Each of a drone's four arms folds down from a fixed root; design that root. The datum is the fold pin for x (outward positive) and the arm tube's axis for z.

The root sits between two frame plates whose inner faces lie at z = −23.5 and +24.5 mm. Where it leaves the hull, from x = −36 to −18, the covers stand at least 36.6 mm apart. Plugs fill the space inboard of x = −92. The 6 mm pin lies level across the arm at z = −13. The arm's tongue is 20 mm wide with a 6 mm lug radius, and swings down 78° onto a rubber pad, 15.8 × 8.8 × 4 mm, that the root holds.

In flight a hand-turned M36 × 2 nut pulls the arm's collar against the root's end face at x = 22. The rotor lifts 72 N at x = 337. The arm's lead, with a 15.6 × 8.2 mm plug, must pass through. It works outdoors. 800 a year.

Rotor thrust has to reach two plates through a joint that opens, and the thread, end face and pin hole must agree closely. I mill the root from aluminium 6061-T6 and anodise it.

It fills the 48 mm between the plates, 36 mm wide, and takes four M4 screws from each side, centred at x = −51.5. The thrust moment there is 72 × 0.3885 = 28 N m. The plates take it as a pair of 583 N forces, about 146 N a screw.

Outboard the block becomes a barrel with the M36 × 2 thread, ending in the flat face. A 20.2 mm fork, open below, lets the tongue swing down. Its floor has a 3 mm deep pocket, so the 4 mm pad stands 1 mm proud.

The plug's diagonal is 17.6 mm, so the bore is 18 mm, with a chamfered mouth where the leads bend. A window through the sides and shallow pockets take out weight.

CAD program (CadQuery, mm):

```python
"""Arm root."""

import cadquery as cq

ARM_Z = 425
PLATE_T = 2.5
BELLY_Z = 399
RIM_Z = 449.5
FLOOR_Z = BELLY_Z + PLATE_T
ROOT_W, ROOT_BACK, ROOT_SKIN, ROOT_NOSE, ROOT_CHIN, ROOT_BROW = 36, -65, -18, 8, -19, 15
ROOT_LOW, ROOT_HIGH = FLOOR_Z - ARM_Z, RIM_Z - ARM_Z
ROOT_SCREW_AT, ROOT_TAP_DEPTH, ROOT_DRILL_DEPTH = ((-59, 12), (-59, -12), (-44, 12), (-44, -12)), 9, 12.5
ROOT_WINDOW, ROOT_POCKET_DEPTH = (-42.5, 0.5, 33, 24), 2.5
ROOT_POCKETS = ((-12, 7.5, 5.5, 10), (-4.5, 7.5, 5.5, 10), (3, 7.5, 5.5, 10), (-10, -2.5, 9.5, 6), (1.25, -2.5, 9, 6), (-11.25, -13.5, 7, 12))
PIN_D = 6
PIN_Z = -13
LOCK_D = 36
LOCK_CHAMFER = 1.2
LOCK_RELIEF_D = 33.2
LOCK_RELIEF_W = 3.15
JOINT_X = 22
TONGUE_W = 20
TONGUE_PLAY = 0.2
LUG_R = 6
PLUG_BORE, BORE_CHAMFER = 18, 0.8  # the plug on the arm's lead passes through
BUFFER_W = 16
BUFFER_H = 9
BUFFER_SINK = 3
BUFFER_Z = -15


def turned(profile):
    """A solid of revolution about X from (radius, position along the axis)."""
    return cq.Workplane("XY").polyline([(x, r) for r, x in profile]).close().revolve(360, (0, 0, 0), (1, 0, 0))


def rounded_block(x, z, width, height, depth, radius):
    """A block across the root, centred on y = 0, its corners rounded in the side view."""
    return cq.Workplane("XY").box(width, depth, height).edges("|Y").fillet(radius).translate((x, 0, z))


ROOT_PROFILE = ((ROOT_BACK, ROOT_LOW), (ROOT_SKIN, ROOT_LOW), (ROOT_NOSE, ROOT_CHIN), (JOINT_X, ROOT_CHIN), (JOINT_X, ROOT_W / 2), (ROOT_NOSE - 1.5, ROOT_W / 2), (ROOT_NOSE - 5, ROOT_BROW),
                (ROOT_SKIN, ROOT_BROW), (ROOT_SKIN, ROOT_HIGH), (ROOT_BACK, ROOT_HIGH))


def root_body():
    """The root's side view at full width, before its barrel is turned."""
    return (
        cq.Workplane("XZ")
        .polyline(ROOT_PROFILE)
        .close()
        .extrude(ROOT_W / 2, both=True)
        .edges("|Y")
        .edges(cq.selectors.BoxSelector((ROOT_BACK, -ROOT_W, ROOT_BROW - 0.01), (JOINT_X, ROOT_W, ROOT_BROW + 0.01)))
        .fillet(6.2)
        .cut(rounded_block(*ROOT_WINDOW, 2 * ROOT_W, 6.2))
    )


FORK_FLOOR, THREAD_START = -LUG_R - 0.05, ROOT_NOSE + LOCK_RELIEF_W

r, relief, bore = LOCK_D / 2, LOCK_RELIEF_D / 2, PLUG_BORE / 2
barrel = turned([(0, ROOT_NOSE), (relief, ROOT_NOSE), (relief, THREAD_START), (r, THREAD_START), (r, JOINT_X - LOCK_CHAMFER), (r - LOCK_CHAMFER, JOINT_X), (0, JOINT_X)])
mouth = turned([(0, FORK_FLOOR - BORE_CHAMFER), (bore, FORK_FLOOR - BORE_CHAMFER), (bore + BORE_CHAMFER, FORK_FLOOR), (0, FORK_FLOOR)])

part = root_body()
for x, z, width, height in ROOT_POCKETS:
    pocket = rounded_block(x, z, width, height, ROOT_POCKET_DEPTH, 1.7)
    y = (ROOT_W - ROOT_POCKET_DEPTH) / 2
    part = part.cut(pocket.translate((0, y, 0))).cut(pocket.translate((0, -y, 0)))

# the square nose gives way to the barrel
nose = cq.Workplane("XY", origin=(ROOT_NOSE, 0, 0)).box(JOINT_X - ROOT_NOSE, 2 * ROOT_W, 2 * ROOT_W, centered=(False, True, True))
part = part.cut(nose).union(barrel)

fork = (
    cq.Workplane("YZ", origin=(FORK_FLOOR, 0, -20))
    .slot2D(40 + TONGUE_W + TONGUE_PLAY, TONGUE_W + TONGUE_PLAY, 90)
    .extrude(40)
)
plug_bore = cq.Workplane("YZ", origin=(ROOT_BACK, 0, 0)).circle(bore).extrude(-ROOT_BACK)
buffer = cq.Workplane("YZ", origin=(FORK_FLOOR, 0, BUFFER_Z)).slot2D(BUFFER_W, BUFFER_H).extrude(-BUFFER_SINK)
pin = cq.Workplane("XZ", origin=(0, 0, PIN_Z)).circle(PIN_D / 2).extrude(ROOT_W, both=True)
part = part.cut(fork).cut(plug_bore).cut(mouth).cut(buffer).cut(pin)

for d, depth in ((4, ROOT_TAP_DEPTH), (3.3, ROOT_DRILL_DEPTH)):
    for z, length in ((ROOT_LOW, depth), (ROOT_HIGH, -depth)):
        part = part.cut(cq.Workplane("XY", origin=(0, 0, z)).pushPoints(ROOT_SCREW_AT).circle(d / 2).extrude(length))

result = part
```
